The nut rides on a lead screw and pushes a carriage that keeps it from turning. Datum: the screw's axis, with x level toward the motor.

- Screw: stainless, Acme 3/8-10, two starts, right hand, 9.525 mm outside, 6.7 mm root, greased.
- Carriage lug: against the nut's tip-side face, with two tapped 6-32 holes at radius 10 mm, on a line 30° above x. The screws come from the other side, with 5.7 mm heads. The nut must be able to centre itself on the thread before they are tightened.
- Overrun stop: a flat collar, 12 mm outside and 10.2 mm inside, on the side of the screw heads.

Room: a fixed cover comes within 15 mm of the axis toward +x, and the stroke leaves 14 mm of length. Load is 110 N at 82 mm/s (0.43 m/s of rubbing) for most of two shifts, and 540 N in a jam. Clean air. 300 a year.

Wear decides the material. A 12 mm length, less the countersinks, holds about four full turns of thread with 122 mm² of flank. That gives 0.9 MPa and 0.39 MPa m/s in normal running, about the limit of a filled acetal. Oil-filled sintered bronze bears 1.75 MPa m/s, and 14 MPa against the jam's 4.4.

At 300 a year a pressing tool isn't worth buying. The block is milled from bearing plate and threaded on the lathe.

It measures 24 × 20 mm, so it passes the cover with 3 mm to spare. The lug's holes lie 30° off the long axis, which leaves 1.3 mm of wall beside each; on the axis itself they would reach the side. They are 4 mm wide for 3.5 mm screws, and that play lets the nut find its own centre.

Both mouths are countersunk to 10.2 mm, no wider than the collar's inner edge, so an overrun ends on flat faces.

CAD program (build123d, mm):

```python
"""Block nut."""

import math
from build123d import *

LEAD_IN = 0.5
PITCH = 2.54
STARTS = 2
ACME_ANGLE = 29
LEAD = PITCH * STARTS
ACME_ROOT_W = 0.95
NUT_W, NUT_H, NUT_L, NUT_CORNER_R = 24, 20, 12, 2
NUT_BORE, NUT_ROOT_D, NUT_SINK_D = 7.2, 9.8, 10.2
NUT_HOLES, NUT_HOLE_D = [polar(10, angle) for angle in (30, 210)], 4  # the heads of the lug's screws pass the collar


def outline(points, plane=Plane.XY):
    with BuildSketch(plane) as sketch:
        with BuildLine():
            Polyline(*points, close=True)
        make_face()
    return sketch.sketch


def half_section(points):
    """The section (radius, z) of a round piece."""
    return outline(points, Plane.XZ)


def acme_grooves(root_d, mouth_d, z0, turns):
    """So many turns of each start's groove, upward from z0, where one of them lies on +x."""
    root, mouth = root_d / 2, mouth_d / 2
    narrow = ACME_ROOT_W / 2
    wide = narrow + abs(mouth - root) * math.tan(math.radians(ACME_ANGLE / 2))
    with BuildPart(mode=Mode.PRIVATE) as turn:
        with BuildLine() as path:
            Helix(LEAD, LEAD, root)
        sweep(half_section([(root, -narrow), (mouth, -wide), (mouth, wide), (root, narrow)]), path.line, is_frenet=True)
    return [Pos(0, 0, z0 + k * LEAD) * Rot(0, 0, 360 * start / STARTS) * turn.part.solid() for k in range(turns) for start in range(STARTS)]


with BuildPart() as nut:
    with BuildSketch():
        RectangleRounded(NUT_W, NUT_H, NUT_CORNER_R)
        with Locations(*NUT_HOLES):
            Circle(NUT_HOLE_D / 2, mode=Mode.SUBTRACT)
    extrude(amount=NUT_L)
    chamfer([edge for face in nut.faces().filter_by(Plane.XY) for edge in face.outer_wire().edges()], LEAD_IN)
    with Locations(Plane.XY.offset(NUT_L), -Plane.XY):
        CounterSinkHole(NUT_BORE / 2, NUT_SINK_D / 2, counter_sink_angle=90)
    add(acme_grooves(NUT_ROOT_D, NUT_BORE - 0.4, -PITCH / 2, math.ceil(NUT_L / LEAD)), clean=False, mode=Mode.SUBTRACT)

result = nut.part
```
